Each swivel castor of a 600 kg transport robot is screwed to a pad, which is welded under the edge of a steel arm. The pad spreads the castor's load into that arm. There are four per robot, 1,200 a year.

Measured from the castor's swivel axis:
- The castor's plate is 94 × 66 × 7 mm, with four M8 × 16 screws at 74 × 46 mm, driven from below.
- At the rear, the arm is a 15 mm plate parallel to the 66 mm side, 19 to 34 mm off the axis. Its edge has two 12 mm notches beside the screws and a rounded end that stops short, so it meets the pad along 43 mm only.
- At the front, it is a 20 mm plate parallel to the 94 mm side, 12.5 to 32.5 mm off the axis. It covers two of the screws, and meets the pad along 92 mm.
- Load: 3 kN at the rear, and 4.5 kN for a moment at the front. The wheel's contact may lie 20 mm off the axis, away from the arm.
- One pad must fit both places.

The screws decide the thickness. An M8 × 16 passes through 7 mm of castor plate and reaches 9 mm up. A 10 mm pad takes all of that as thread, and the screw's end stays 1 mm below the arm that covers it at the front.

Ten millimetres is also enough in bending. Only the width that the arm holds is counted. At the rear, 3 kN × 39 mm over 43 × 10² / 6 = 717 mm³ gives 163 MPa. At the front, 4.5 kN × 32.5 mm over 92 × 10² / 6 = 1,533 mm³ gives 95 MPa. S355 yields at 355 MPa and welds readily to the arm.

The outline is 100 × 76 mm with 8 mm corners: 3 mm beyond the castor's plate on the long sides' ends and 5 mm on the others. It is laser-cut and then tapped in a jig. The hole pattern is symmetrical, so one pad fits all four places.

CAD program (OpenSCAD, mm):

```openscad
// Castor pad.

$fn = 96;

CASTOR_HOLES = [74, 46];
PAD_W = 100;
PAD_L = 76;
CASTOR_PAD_T = 10;
SIDES = [-1, 1];

// The corners of a rectangle.
module grid_of(w, h) {
    for (i = SIDES, j = SIDES)
        translate([i * w / 2, j * h / 2])
            children();
}

module rounded_rectangle(w, h, r) {
    offset(r)
        square([w - 2 * r, h - 2 * r], center = true);
}

module pad() {
    linear_extrude(CASTOR_PAD_T)
        difference() {
            rounded_rectangle(PAD_W, PAD_L, 8);
            grid_of(CASTOR_HOLES[0], CASTOR_HOLES[1])
                circle(d = 8);
        }
}

pad();
```
